- Part of the latch that locks a drone's folding arm: it anchors a pull link and lets it swing.
- It turns in two aluminium cheeks with reamed 14 mm bores. The cheeks are 30 mm apart over their outsides and 15 mm between their insides.
- The link is an M6 screw that crosses the swivel's axis at mid-length. It must slide freely by 2 mm.
- A stack of conical spring washers, 14 mm across, sits under the screw's head and presses on the swivel with 3.4 kN. The washer that touches bears on a ring about 7.6 mm across.
- Swing: 116° by hand, unloaded, a few times a day.
- Dust, rinse water and pesticide; no regular greasing.
- 16,000 a year.

A round pin with a hole across it does the job, so the swivel is turned from 303 stainless bar, which machines easily and needs no coating. It is 30 mm long, flush with the cheeks, and 13.94 mm in diameter, 0.06 mm under their bores.

The washers need a flat to press on. I mill one 4.7 mm from the axis, which leaves a land 10.3 mm wide under the 7.6 mm contact ring. The flat is only 15 mm long, the gap between the cheeks. Both ends therefore stay fully round where they bear, and 3,400 N over 2 × 7.5 × 13.94 mm is a modest 16 MPa on the aluminium.

The cross hole is 6.1 mm, so the M6 link slides. The link also keeps the swivel from creeping out sideways. Small chamfers at the ends help it into the bores.

The model, in CadQuery:

```python
"""Link swivel. The link is a screw that slides freely through it, and whose spring bears on this flat."""

import cadquery as cq

SWIVEL_BORE = 14
SWIVEL_L = 30
SWIVEL_SEAT = 4.7
CHEEK_GAP = 15

SWIVEL_D = SWIVEL_BORE - 0.06

seat = cq.Workplane("YZ", origin=(SWIVEL_SEAT, 0, 0))
gap = seat.rect(SWIVEL_BORE, CHEEK_GAP).extrude(SWIVEL_BORE)
hole = seat.circle(6.1 / 2).extrude(-(SWIVEL_SEAT + SWIVEL_BORE / 2))

result = (
    cq.Workplane("XY")
    .circle(SWIVEL_D / 2)
    .extrude(SWIVEL_L / 2, both=True)
    .faces("<Z or >Z")
    .edges()
    .chamfer(0.5)
    .cut(gap)
    .cut(hole)
)
```
